- One of two upright frames that hold the tray rack of a round steam chamber together, 333 mm apart.
- Datum: chamber axis. Bore: 247 mm.
- Trays 190 mm wide pass through; the top one's upper edges lie 66.5 mm above the axis.
- Tray runners, 3 mm wire, are welded to both upright sides at heights 48, 21.5, −5, −31.5 and −58 mm. Guide rods, 3 mm, are welded inside those sides, 15 mm above each runner and centred 97 mm from the axis.
- A like set is welded to top and bottom, at x 52, 5 and −42.
- On the rear frame, a backstop at x −20 and a rack stop at x 20, both 3 mm wire, are welded inside the top and bottom sides, centred 97 mm from the axis.
- Four 3 mm pegs with 9 mm silicone pads run along the chamber at 45°, centred on radius 119 mm, and are welded to the outside.
- Load: 4 kg of instruments plus the rack, shared by two frames.
- Steam at 134 °C, washing. 6,000 a year.

Runners want straight sides to be welded to, yet the bore is round. A plain square 200 mm across would have its corners at radius 141 mm, outside the 123.5 mm bore. Cutting each corner back by 36 mm gives eight sides, with the outermost points near 120 mm.

The upright sides are centred 100 mm from the axis, so the guide rods lie against them on the inside. They are straight for about 124 mm, enough for all five runners. The top guide rods, at 63 mm, meet the bend, which starts at 62 mm, and must sink about 0.3 mm into it as they are welded to stay 97 mm out. The 45° sides lie 116 mm out, which puts the pegs directly against them.

It is 3 mm 304 wire, the same gauge as the wires it meets, so resistance welds heat both alike. The wire is bent round 5 mm radii and closed with one butt weld in the bottom side. At x 20 that weld would lie right where the rack stop is welded to the rear frame, so it is put at x −31, 11 mm from the nearest wires. Then the frame is polished, so that it washes clean.

The model, in build123d:

```python
"""Rack hoop."""

from build123d import *

WIRE_D = 3
HOOP_HALF = 100
HOOP_CORNER = 36
WIRE_BEND = 5
WELD_X = -31  # midway between a runner and the backstop
CUT = Mode.SUBTRACT


def hoop_path():
    a, b = HOOP_HALF, HOOP_HALF - HOOP_CORNER
    corners = [(b, -a), (a, -b), (a, b), (b, a), (-b, a), (-a, b), (-a, -b), (-b, -a)]
    return FilletPolyline((WELD_X + 0.1, -a), *corners, (WELD_X - 0.1, -a), radius=WIRE_BEND).wire()  # butt-welded


path = hoop_path()
d = WIRE_D
wall = 0

with BuildPart() as wire:
    with BuildSketch(Plane(path @ 0, z_dir=path % 0)):
        Circle(d / 2)
        if wall:
            Circle(d / 2 - wall, mode=CUT)
    sweep(path=path)

result = wire.part
```
